- A steering lever swings on this pin, between the two plates of a vehicle's steering fork.
- Datum: top face of the upper plate; depths count downward.
- Plates: 15 mm thick, 80 mm apart, each with a reamed 20 mm hole. The lower face lies at 110 mm.
- The lever's hub has two bronze bushes of 20 mm bore, from 15.5 to 37.5 and from 72.5 to 94.5 mm. Between them the hub is hollow.
- Load: up to 12 kN across the pin, shared by the bushes.
- The pin must stand still in the plates. Play would show in the steering.
- Grease comes from above, without dismantling.
- Mud, rain, stones. Four a year.

Only the bushes may move, so the pin is clamped. Its 30 mm head bears on the upper plate, and an M16 nut with washer pulls from below. The 19.96 mm shank ends 0.3 mm before the lower face, so the washer meets the plate and not the shoulder. Two flats, 24 mm apart, take a spanner.

Each bush brings 6 kN, 19 mm from the middle of its plate: 114 N m. At the section of the grease hole that makes about 180 MPa, before the notch effect. I use 42CrMo4, turned, induction-hardened and ground to run against bronze, then zinc-coated.

An M6 thread in the head takes the nipple. A 5 mm bore leads down to a 3 mm side hole at 47 mm, in the hollow between the bushes, so one filling feeds both.

CAD program (CadQuery, mm):

```python
"""Lever pin, drawn upside down: z counts the depth below the upper plate's top face."""

import cadquery as cq

FORK_GAP = 80
FORK_T = 15
LINK_PIN_D, PIN_HEAD = 20, 6
PIN_NIP = 0.3
GREASE_WAY, GREASE_HOLE, NIPPLE_DEPTH = 5, 3, 8  # M6 nipples; fresh grease drives the dirt out at the bushes' ends

PITCH = 2
PIN_THREAD = (16, 24)  # thread, its length beyond the washer's seat
PIN_FLATS = 24  # for a spanner
FORK_TOP = FORK_GAP / 2 + FORK_T
FORK_PIN_FEED = FORK_TOP - 8

d = LINK_PIN_D
grip = 2 * FORK_TOP
mouth = -PIN_HEAD

r, head, (size, length) = d / 2 - 0.02, d / 2 + 5, PIN_THREAD
root, relief = size / 2 - 0.75 * PITCH, 2 * PITCH
shoulder = grip - PIN_NIP
stud = grip + 2
end = stud + length
bevel = size / 2 - root

pin = (
    cq.Workplane("XZ")
    .polyline([
        (0, -PIN_HEAD),
        (head - 1, -PIN_HEAD),
        (head, -PIN_HEAD + 1),
        (head, 0),
        (r, 0),
        (r, shoulder - 0.5),
        (r - 0.5, shoulder),
        (size / 2, shoulder),
        (size / 2, stud),
        (root, stud),
        (root, stud + relief),
        (size / 2, stud + relief),
        (size / 2, end - bevel),
        (root, end),
        (0, end),
    ])
    .close()
    .revolve(360, (0, 0), (0, 1))
)

flats = (
    cq.Workplane("XY", origin=(0, 0, -PIN_HEAD))
    .pushPoints([(way * (PIN_FLATS / 2 + d) / 2, 0) for way in (1, -1)])
    .rect(d - PIN_FLATS / 2, 2 * d)
    .extrude(PIN_HEAD)
)

# a passage along z, tapped M6 at its top
grease_way = (
    cq.Workplane("XY", origin=(0, 0, mouth))
    .circle(GREASE_WAY / 2)
    .extrude(FORK_PIN_FEED + GREASE_HOLE - mouth)
)
nipple = cq.Workplane("XY", origin=(0, 0, mouth)).circle(3).extrude(NIPPLE_DEPTH)
feed = cq.Workplane("YZ").center(0, FORK_PIN_FEED).circle(GREASE_HOLE / 2).extrude(d)

result = pin.cut(flats).cut(grease_way).cut(nipple).cut(feed)
```
